- Holds one inner corner of an animatronic figure's floor frame down to the concrete.
- Sits in the corner between two steel box tubes that meet at 90°. Both are 80 mm high, with flat upright faces and long edges rounded to 4 mm, and their undersides rest on the floor. A weld seam runs up the corner.
- Takes one M12 floor anchor, set from above with a socket after the frame is in place.
- Load: 0.8 kN upward at the anchor, from a 250 N shove high on the figure with its own weight left out.
- Wet floor, outdoors.
- Four to a frame, 120 a year.

A flat triangle uses both faces of the corner, so the anchor's pull goes into two welds instead of one cantilever. I cut it by laser from 7.94 mm mild steel plate, with legs of 80 mm, and weld it in level with the floor.

The hole is 13.5 mm, the normal clearance for M12, and lies 24 mm from each tube. That leaves room for a socket on the nut, and about 16 mm of metal toward the long edge. Even if only one side carried the load, 0.8 kN at 24 mm on a strip 40 mm wide (48 mm, less the 8 mm that the inner corner loses) gives about 46 MPa.

The corners are rounded to 4 mm. At the inner one that alone is too little: it leaves 1.7 mm for the seam between the tubes, and even a seam with 3 mm legs stands 2.1 mm out of the corner. So that corner is also cut off at 45°, 6 mm along each side, which leaves 4.2 mm. The outline is symmetrical, so one piece fits all four corners.

The model, in build123d:

```python
"""Anchor tab."""

from build123d import *

THICK = 7.94
PLATE_CORNER = 4
CLEARANCE = {6: 6.6, 8: 9, 10: 11, 12: 13.5}
ANCHOR_TAB, ANCHOR_HOLE_AT = 80, 24  # for four M12 floor anchors
SEAM_CUT = 6  # off each side at the inner corner, to clear the seam between the tubes

with BuildPart() as tab:
    with BuildSketch() as outline:
        Polygon((SEAM_CUT, 0), (ANCHOR_TAB, 0), (0, ANCHOR_TAB), (0, SEAM_CUT), align=None)
        fillet(outline.vertices(), PLATE_CORNER)
    extrude(amount=THICK)
    with Locations((ANCHOR_HOLE_AT, ANCHOR_HOLE_AT)):
        Hole(CLEARANCE[12] / 2)

result = tab.part
```
